- Seals a steriliser's lid, 400 mm in bore, against steam at up to 140 °C and 2.6 bar.
- Datum: vessel axis, and the lid ring's underside at height 0.
- Groove in the lid ring: radius 210 to 216, 12 mm deep, with a 0.6 mm undercut in its outer wall from height 8 to 12.
- Inside the groove, from radius 200 to 210, there is 7 mm of room, open to the steam.
- Shut, the lid ring stands metal to metal on a flat flange, so all rubber must fit above height 0.
- Six hand-turned nuts close the lid; keep the rubber's share under 1 kN each.
- It must stay in when the lid hangs open, and come out by hand for cleaning.
- 600 a year.

Hand nuts can't preload a flat seal against 2.6 bar, so the steam has to do the sealing. From the heel a thin lip slopes inward and down. Free, its tip stands 2 mm below the lid ring at radius 202.5. It lands first, bends up, and steam in the open room above presses it onto the flange.

The heel fills the groove and stands 1.5 mm proud, narrowed to a 1.5 mm flat so that it yields easily. I estimate 0.6 kN a nut, still to be tested. In section the rubber has about 92 mm² and the room 144 mm². So the room is 64% full when shut, and the lid can reach its metal stop.

A 0.6 mm bead snaps into the undercut and holds the ring in the open lid. I press it in silicone in one piece, because a glued joint would cross the sealing lip.

CAD program (CadQuery, mm):

```python
"""Gasket. Drawn free; it fills two thirds of its room. The lip lands first, and steam presses it on the flange and the heel on the groove's wall."""

import cadquery as cq

GROOVE_IN = 210
GROOVE_OUT = 216
GROOVE_H = 12
SQUEEZE, LIP_R, LIP_SET = 1.5, 202.5, 2  # of the gasket's heel; its lip's tip, and how far the flange bends it
BEAD, BEAD_Z = 0.6, 8  # an undercut in the groove keeps the gasket in the open lid

inner, outer = GROOVE_IN, GROOVE_OUT
head = [(inner, GROOVE_H), (outer, GROOVE_H), (outer + BEAD, GROOVE_H - 1), (outer + BEAD, BEAD_Z), (outer, BEAD_Z)]
heel = [(outer, 0), (outer - 1.5, -SQUEEZE), (outer - 3, -SQUEEZE), (inner + 1, 0)]
lip = [(inner - 1, 0), (LIP_R, -LIP_SET), (LIP_R - 0.5, 1 - LIP_SET), (inner, 2.5)]

result = cq.Workplane("XZ").polyline(head + heel + lip).close().revolve(360, (0, 0), (0, 1))
```
